Design the main body of a pool cleaning robot, which carries everything else. We need 20,000 a year. Datum: robot centre, floor at z = 0, x along the rollers, y to the rear, mm.

- Bottom lid: 324 × 200, meets the body at z = 16. Its collar, 298 × 183, stands inside up to z = 30. Turn buttons at x ±171 carry 60 N each.
- Filter bag inside: 300 × 184, with two pockets up to z = 130, one on each side of the motor box. Its 4 mm hem hugs the lid's collar at z = 19. Water must flow round it.
- Motor box: hangs from (±92, ±28, 149); its 28 mm nose leaves at x = -164, z = 95.
- Propeller: 72 across, on the centre, z 194 to 208. The outlet grille begins at z = 239.5.
- Side shells: screwed at (±186, ±27, 88) and (±140, ±45, 207); each lifts with 75 N. The right one also has sockets for 7 mm posts, which open at (189.5, ±67, 52).
- Hood: screwed at (±32, ±75, 205); grille at (0, ±56, 226).
- Belt adjusters: 7.5 mm pins at (-167, ±67, 52).
- Foam floats: 143 × 39 × 72, at (-50, ±125), standing at z = 87.
- Cable collar: 14 × 10, at (62, 76, 201), pulled rearward with 100 N. A clamp over it is screwed at (49.5, 76, 208) and (74.5, 76, 208).
- Power plug: stands through the roof at (62, 0), in a grommet for a 28 mm hole in a 3 mm panel.
- Drain flaps: 32 × 34, over openings of 24 × 16 at (168, 27, 34) and (-168, -27, 34), each with two 2.9 screws at z = 50.

It works in chlorinated water, shaded by the hood.

So many neighbours need fixed places on one body that I mould it in one shot. ABS will do, as the hood keeps the sun off. Walls are 2.6 mm, but for the skirt below the deck.

The bell narrows from the knee at z = 122 to its roof at 188, where a 76 mm duct rises to the grille. That leaves about 2 mm round the propeller. A deck at z = 84 carries the floats in shallow pockets. The mould parts there, so the outer wall leans one way above the deck and the other way below. The inner face leans one way throughout, so the skirt grows from 2.6 mm at its rim to 4.0 under the deck. Slides on both sides form the shell posts and the seat of the motor box's nose.

Ribs inside keep the cloth off the walls, so water can leave the bag all round. Their draft takes them from 1.2 mm thick at the foot to 3.3 at the knee, more than the wall, so sinks will show outside there, under the hood and the side shells. Their feet stand just above the bag's hem and hold it down. The cable's collar drops into a cradle on the roof, whose end wall takes 100 N at under 2 MPa of bearing pressure. Most inside corners have radii of 0.7 to 1.3 mm.

The part in build123d (millimetres):

```python
"""Chassis."""

import functools
import math
from build123d import *

WALL = 2.6
DRAFT = 1
FINE_DRAFT = 0.6
CORNER_R, ROOT_R = 1.3, 0.7  # inside corners between walls, and at the roots of ribs
PILOT = {2.9: 2.3, 3.5: 2.8, 4.2: 3.3}  # cored holes for thread-forming screws
CLEAR = {2.9: 3.3, 3.5: 3.9, 4: 4.4, 4.2: 4.6}
WELL_D = 7.6  # counterbore for the head of a 3.5 screw
AXLE_Y = 142
AXLE_Z = 38
HATCH_SCREW_Y = 56
HATCH_SCREW_Z = 228
HOOD_SCREWS, HOOD_BOSS_Z = [(x, y) for x in (-32, 32) for y in (-75, 75)], 205
CABLE_D = 7
SHELL_SCREWS = [(186, 27, 88), (186, -27, 88), (140, 45, 207), (140, -45, 207)]  # where shell and chassis meet
TUB_X, TUB_Y, TUB_R, TUB_RIM, DECK_Z, KNEE_Z = 162, 100, 12, 16, 84, 122
ROOF_X, ROOF_Y, ROOF_R, ROOF_Z, BULKHEAD_X = 108, 90, 20, 188, 120
DUCT_D, DUCT_TOP = 76, 236
DECK_X = 126
DECK_Y = 158
FLOAT_X = 72
FLOAT_Y0 = 106
FLOAT_Y1 = 144
FLOAT_MID = -50  # both floats lie to the left, against the gearmotor's weight
DRAIN_Y, DRAIN_Z, DRAIN_X, DRAIN_SCREWS = 27, 34, 168, [(-10, 16), (10, 16)]
CLAMP_Y = 76
CLAMP_Z = 208
CLAMP_SCREWS = (-12.5, 12.5)
ANCHOR_D, ANCHOR_L = 14, 10
ANCHOR_Z = CLAMP_Z - ANCHOR_D / 2
LATCH_X = 171
LATCH_POST, LATCH_FOOT, LATCH_LUG, LATCH_HUB = 8, 16, 27.5, 17
CABLE_X = 62
GROMMET_HOLE = 28
GROMMET_T = 3
HEM_RIBS_X, HEM_RIBS_Y = (-130, -100, -60, -20, 20, 60, 100, 130), (-60, 60)
BOX_POSTS, BOX_POST_Z = [(x, y) for x in (-92, 92) for y in (-28, 28)], 149
DRIVE_Z = 95
BOX_NOSE_D = 28
PITCH = 5
TEETH = 20
BELT_TEETH = 82
BELT_BACK = 1.17
PITCH_R = TEETH * PITCH / math.tau
IDLER_Y, IDLER_D, IDLER_X, IDLER_END, POST_D = 64, 32, 171, 189.5, 7
THROW = 3
ECCENTRIC_X = 167
ECCENTRIC_PIN = 7.5
POST_Y = IDLER_Y + THROW
COLLAR_X = 149
COLLAR_Y = 91.5
HEM_CORD, HEM_Z, HEM_GAP = 4, 19.2, 1.2  # the elastic piping along the bag's edge hugs the bottom lid's collar, and can't pass the gap between that collar and the ribs
X = Vector(1, 0, 0)
Z = Vector(0, 0, 1)


def tan(degrees):
    return math.tan(math.radians(degrees))


def pin(at, way, d, length, draft=0):
    """A round boss or core of diameter d at its root, that narrows by its draft."""
    plane = Plane(at, z_dir=way)
    return Solid.make_cone(d / 2, d / 2 - length * tan(draft), length, plane) if draft else Solid.make_cylinder(d / 2, length, plane)


def pilot(at, way, screw, depth):
    """A drafted hole for a thread-forming screw, to size where the screw grips."""
    return pin(at, way, PILOT[screw] + min(depth, 14) * tan(FINE_DRAFT), depth, FINE_DRAFT)


def lead_in(at, way, d, size=0.8):
    """The chamfer at the mouth of a hole that runs along way."""
    return Solid.make_cone(d / 2 + size + 0.2, d / 2 - 1.5, size + 1.7, Plane(Vector(at) - Vector(way) * 0.2, z_dir=way))


def rounded(x, y, r, z, at=(0, 0), on=Plane.XY):
    """A rounded rectangle of half sizes x and y."""
    with BuildSketch(on.offset(z)) as outline:
        with Locations(at):
            RectangleRounded(2 * x, 2 * y, r) if r else Rectangle(2 * x, 2 * y)
    return outline.sketch


def block(x, y, r, z0, z1, draft=DRAFT, at=(0, 0), on=Plane.XY):
    """A block or rib of half sizes x and y at z0, that narrows toward z1 by its draft."""
    less = abs(z1 - z0) * tan(draft)
    with BuildPart() as part:
        if draft:
            loft([rounded(x, y, r, z0, at, on), rounded(x - less, y - less, r and max(r - less, 0.2), z1, at, on)], ruled=True)
        else:
            extrude(rounded(x, y, r, z0, at, on), amount=z1 - z0, dir=on.z_dir)
    return part.part


def turned(*points):
    """A solid of revolution about z through points (r, z)."""
    with BuildPart() as part:
        with BuildSketch(Plane.XZ):
            Polygon(*points, align=None)
        revolve(axis=Axis.Z)
    return part.part


def level(edges, z):
    """Those of the edges that lie flat at height z."""
    return edges.filter_by(lambda edge: all(abs((edge @ f).Z - z) < 0.01 for f in (0, 0.3, 0.7)))


def inside_corners(part, least=30):
    """The edges at which two faces meet in a hollow, turning by more than that angle."""
    seen, found = {}, ShapeList()
    for face in part.faces():
        for edge in face.edges():
            normal = face.normal_at(edge @ 0.5)
            if edge in seen and normal.get_angle(seen[edge]) > least and normal.cross(seen[edge]).dot(edge % 0.5) < 0:
                found.append(edge)
            seen[edge] = normal
    return found


def tub_section(z, t):
    less = (z - TUB_RIM) * tan(FINE_DRAFT) + t
    return rounded(TUB_X - less, TUB_Y - less, TUB_R - less, z)


@functools.cache
def tub_form(t):
    """The chassis' bell as a solid, t under its outer face; below the deck its outside leans the other way."""
    with BuildPart() as form:
        skirt = [tub_section(TUB_RIM - 5, t)] if t else [tub_section(TUB_RIM, 0), tub_section(DECK_Z, -2 * (DECK_Z - TUB_RIM) * tan(FINE_DRAFT)), tub_section(DECK_Z + WALL, 0)]
        loft([*skirt, tub_section(KNEE_Z - 0.35 * t, t), rounded(ROOF_X - 0.5 * t, ROOF_Y - 0.8 * t, ROOF_R - t, ROOF_Z - t)], ruled=True)
        fillet(level(form.edges(), KNEE_Z - 0.35 * t) + level(form.edges(), ROOF_Z - t), CORNER_R + WALL - t)
        add([pin((x, y, ROOF_Z - 5), Z, WELL_D + 6 - 1.8 * t, HOOD_BOSS_Z - ROOF_Z + 5 - t, DRAFT) for x, y in HOOD_SCREWS])
        add([pin((x, y, BOX_POST_Z + WALL - t), Z, WELL_D + 1.7 * t, 45, -DRAFT) for x, y in BOX_POSTS], mode=Mode.SUBTRACT)
    return form.part


def side_fittings():
    """Posts, bulkhead, drain and latch lug on the +x side: what is added, and what is cored."""
    wall = TUB_X - 2
    with BuildPart() as bulkhead:
        with BuildSketch(Plane.XZ):
            Polygon((BULKHEAD_X - 0.3, 168), (BULKHEAD_X + WALL, 165), (BULKHEAD_X + WALL, 212), (BULKHEAD_X + 0.4, 212), align=None)
        extrude(amount=54, both=True)
    more, less = [bulkhead.part], []
    for x, y, z in SHELL_SCREWS:
        root = wall if z < KNEE_Z else BULKHEAD_X + 1
        more.append(pin((x, y, z), -X, 8, x - root, -DRAFT))
        less.append(pilot((x, y, z), -X, 3.5, x - root - 2))
        if z > KNEE_Z:
            more.append(block(1.3, 31, 0, root, x - 0.5, FINE_DRAFT, (y, z - 31), Plane.YZ))
    more.append(block(14.5, 10.5, 4, wall, DRAIN_X, DRAFT, (DRAIN_Y, DRAIN_Z), Plane.YZ))
    less.append(block(12, 8, 2, wall - 3, DRAIN_X + 1, -DRAFT, (DRAIN_Y, DRAIN_Z), Plane.YZ))
    for y, z in DRAIN_SCREWS:
        more.append(pin((DRAIN_X, DRAIN_Y + y, DRAIN_Z + z), -X, 6.4, DRAIN_X - wall, -DRAFT))
        less.append(pilot((DRAIN_X, DRAIN_Y + y, DRAIN_Z + z), -X, 2.9, 12))
    more.append(block(LATCH_HUB / 2, 2.2, 1, wall, LATCH_X + 6, FINE_DRAFT, (0, LATCH_LUG + 2.1), Plane.YZ))
    more.append(pin((LATCH_X, 0, LATCH_LUG + 1), -Z, LATCH_POST + 0.15, LATCH_LUG + 1 - LATCH_FOOT, FINE_DRAFT))
    return more, less


def shell_posts():
    """Pilot the right shell in the sockets that take the eccentrics on the left: what is added, and what is cored."""
    more = [post for y in (-POST_Y, POST_Y) for post in (pin((IDLER_X, y, IDLER_Z), -X, 11, IDLER_X - TUB_X + 2, -DRAFT), pin((IDLER_END + 3.8, y, IDLER_Z), -X, POST_D, 24, -FINE_DRAFT))]
    return more, [pin((TUB_X, y, IDLER_Z), X, 3, 35, -FINE_DRAFT) for y in (-POST_Y, POST_Y)]


def drive_seats():
    """On the left, the seats of the motor box's nose and of the eccentrics: what is added, and what is cored."""
    more, less = [pin((-TUB_X - 2.5, 0, DRIVE_Z), X, BOX_NOSE_D + 2 * WALL, 4.5, -DRAFT)], [pin((-TUB_X - 3, 0, DRIVE_Z), X, BOX_NOSE_D + 0.2, 8)]
    for y in (-POST_Y, POST_Y):
        at = Vector(-ECCENTRIC_X, y, IDLER_Z)
        more.append(pin(at, X, ECCENTRIC_PIN + 6.5, ECCENTRIC_X - TUB_X + 1, -DRAFT))
        less += [pin(at, X, ECCENTRIC_PIN + 0.15, 4.5), lead_in(at, X, ECCENTRIC_PIN + 0.15, 0.5), pin(at, X, CLEAR[3.5], 9)]
    return more, less


def latch_pilots():
    return [pilot((side * LATCH_X, 0, LATCH_FOOT), Z, 3.5, 13.4) for side in (1, -1)]


def deck_root():
    """The radius under each deck, sunk a little into the wall."""
    half = TUB_Y + (DECK_Z - TUB_RIM) * tan(FINE_DRAFT) + CORNER_R - 0.03
    with BuildPart() as root:
        with BuildSketch(Plane.YZ):
            with Locations((0, DECK_Z - CORNER_R)):
                Rectangle(2 * half, CORNER_R, align=(Align.CENTER, Align.MIN))
                with GridLocations(2 * half, 0, 2, 1):
                    Circle(CORNER_R, mode=Mode.SUBTRACT)
        extrude(amount=DECK_X, both=True)
    return root.part


def belt_runs(idler_z):
    """The rear belt's pitch line, clockwise about the drive shaft: for each wheel its centre, signed radius, first angle and wrap, and the run that follows."""
    wheels = [((0, 0), PITCH_R), ((AXLE_Y, AXLE_Z - DRIVE_Z), PITCH_R), ((IDLER_Y, idler_z - DRIVE_Z), -IDLER_D / 2 - BELT_BACK)]
    runs = []
    for (a, ra), (b, rb) in zip(wheels, wheels[1:] + wheels[:1]):
        span = math.dist(a, b)
        runs.append((math.atan2(b[1] - a[1], b[0] - a[0]) + math.acos((ra - rb) / span), math.sqrt(span ** 2 - (ra - rb) ** 2)))
    return [(c, r, runs[k - 1][0], math.copysign(1, r) * (runs[k - 1][0] - runs[k][0]) % math.tau, runs[k][1]) for k, (c, r) in enumerate(wheels)]


def idler_height():
    """With its eccentric half way, a guide roller just takes up its belt."""
    low, high = 40, 58
    for _ in range(30):
        mid = (low + high) / 2
        low, high = (mid, high) if sum(abs(r) * wrap + run for _, r, _, wrap, run in belt_runs(mid)) < BELT_TEETH * PITCH else (low, mid)
    return low


IDLER_Z = idler_height()

more, less = side_fittings()
r, deck = DUCT_D / 2, DECK_Z + WALL
float_y, float_half = (FLOAT_Y0 + FLOAT_Y1) / 2, (FLOAT_Y1 - FLOAT_Y0) / 2
with BuildPart() as room:  # its ribs end just above the bag's hem, and keep the cloth off the walls
    add(tub_form(WALL))
    foot = HEM_Z + HEM_CORD / 2 + 0.4
    with PolarLocations(0, 2):
        add([block(0.6, 6, 0, foot, ROOF_Z, -FINE_DRAFT, (x, COLLAR_Y + HEM_GAP + 6)) for x in HEM_RIBS_X], mode=Mode.SUBTRACT)
        add([block(6, 0.6, 0, foot, ROOF_Z, -FINE_DRAFT, (COLLAR_X + HEM_GAP + 6.6, y)) for y in HEM_RIBS_Y], mode=Mode.SUBTRACT)
    for x, y in BOX_POSTS[2:]:  # the motor box's far posts slide into two half collars
        half = turned((4.2, -3), (5.7, -3), (5.9, 0.5), (4.05, 0.5)) - block(5, 8, 0, 1, -4, -DRAFT, (5, 0))
        add(Pos(x, y, BOX_POST_Z) * half, mode=Mode.SUBTRACT)
with BuildPart() as tub:
    add(tub_form(0))
    add(block(DECK_X, DECK_Y, 16, DECK_Z, deck))
    for y in (-float_y, float_y):  # pockets for the trim floats
        add(block(FLOAT_X + 2.2, float_half + 2.2, 3, deck - 1, deck + 14, at=(FLOAT_MID, y)))
        add(block(FLOAT_X, float_half, 1.5, deck, deck + 15, -DRAFT, (FLOAT_MID, y)), mode=Mode.SUBTRACT)
    with PolarLocations(0, 2):
        add(more)
    add(shell_posts()[0] + drive_seats()[0])
    add(pin((0, 0, DUCT_TOP), -Z, DUCT_D + 2 * WALL, DUCT_TOP - ROOF_Z + 1, -FINE_DRAFT))
    add([pin((0, y, HATCH_SCREW_Z - 2.4), -Z, 8, HATCH_SCREW_Z - ROOF_Z - 1, -DRAFT) for y in (-HATCH_SCREW_Y, HATCH_SCREW_Y)])
    add([pin((CABLE_X + x, CLAMP_Y, CLAMP_Z), -Z, 6.8, CLAMP_Z - ROOF_Z + 1, -FINE_DRAFT) for x in CLAMP_SCREWS])
    add(block(ANCHOR_D / 2 + 3.2, ANCHOR_L / 2 + 3.2, 1.5, ROOF_Z - 1, CLAMP_Z, at=(CABLE_X, CLAMP_Y)))
    for z in (deck, ROOF_Z):
        fillet(level(inside_corners(tub), z), CORNER_R)
    fillet(inside_corners(tub).filter_by(lambda edge: abs(edge.center().X) > ROOF_X and KNEE_Z < edge.center().Z < HOOD_BOSS_Z - 5), ROOT_R)  # bulkheads
    fillet(inside_corners(tub).filter_by(lambda edge: abs(edge.center().X) > COLLAR_X and edge.center().Z < IDLER_Z + 10), ROOT_R)  # drains, latch lugs and posts
    add(deck_root())
    add(block(ANCHOR_D / 2 + 0.1, ANCHOR_L / 2 + 0.1, 0, ROOF_Z, CLAMP_Z + 1, -FINE_DRAFT, (CABLE_X, CLAMP_Y)), mode=Mode.SUBTRACT)
    add(block(1, ANCHOR_L / 2 + 1, 0, ROOF_Z - 1, ANCHOR_Z - ANCHOR_D / 2, at=(CABLE_X, CLAMP_Y)))
    add(block(CABLE_D / 2 + 0.2, ANCHOR_L, 0, ANCHOR_Z - CABLE_D / 2 - 0.2, CLAMP_Z + 1, -DRAFT, (CABLE_X, CLAMP_Y)), mode=Mode.SUBTRACT)
    add(pin((CABLE_X, 0, ROOF_Z - WALL), Z, GROMMET_HOLE + 6, GROMMET_T, DRAFT))
    add(room.part, mode=Mode.SUBTRACT)
    fillet(level(inside_corners(tub), ROOF_Z - WALL), CORNER_R)
    fillet(inside_corners(tub).filter_by(lambda edge: edge.bounding_box().size.Z > DECK_Z and abs(abs(edge.center().X) - HEM_RIBS_X[-1]) > 5), ROOT_R)  # ribs, but for those that run out in the corners
    add(turned((0, DUCT_TOP + 1), (r, DUCT_TOP + 1), (r + 0.55, ROOF_Z - 1), (r + 2.2, ROOF_Z - WALL - 0.1), (0, ROOF_Z - WALL - 0.1)), mode=Mode.SUBTRACT)
    with PolarLocations(0, 2):
        add(less, mode=Mode.SUBTRACT)
    holes = [*shell_posts()[1], *drive_seats()[1], *latch_pilots(), pin((CABLE_X, 0, ROOF_Z - 4), Z, GROMMET_HOLE, 6)]
    holes += [pin((x, y, HOOD_BOSS_Z - 4), Z, CLEAR[3.5], 5) for x, y in HOOD_SCREWS]
    holes += [pilot((CABLE_X + x, CLAMP_Y, CLAMP_Z), -Z, 3.5, 20) for x in CLAMP_SCREWS]
    holes += [pin((x, y, BOX_POST_Z - 1), Z, CLEAR[3.5], 5) for x, y in BOX_POSTS]
    for y in (-HATCH_SCREW_Y, HATCH_SCREW_Y):
        holes += [pin((0, y, ROOF_Z - 4), Z, 4.8, 25, DRAFT), pilot((0, y, HATCH_SCREW_Z - 2.4), -Z, 3.5, 20)]
    add(holes, mode=Mode.SUBTRACT)

result = tub.part
```
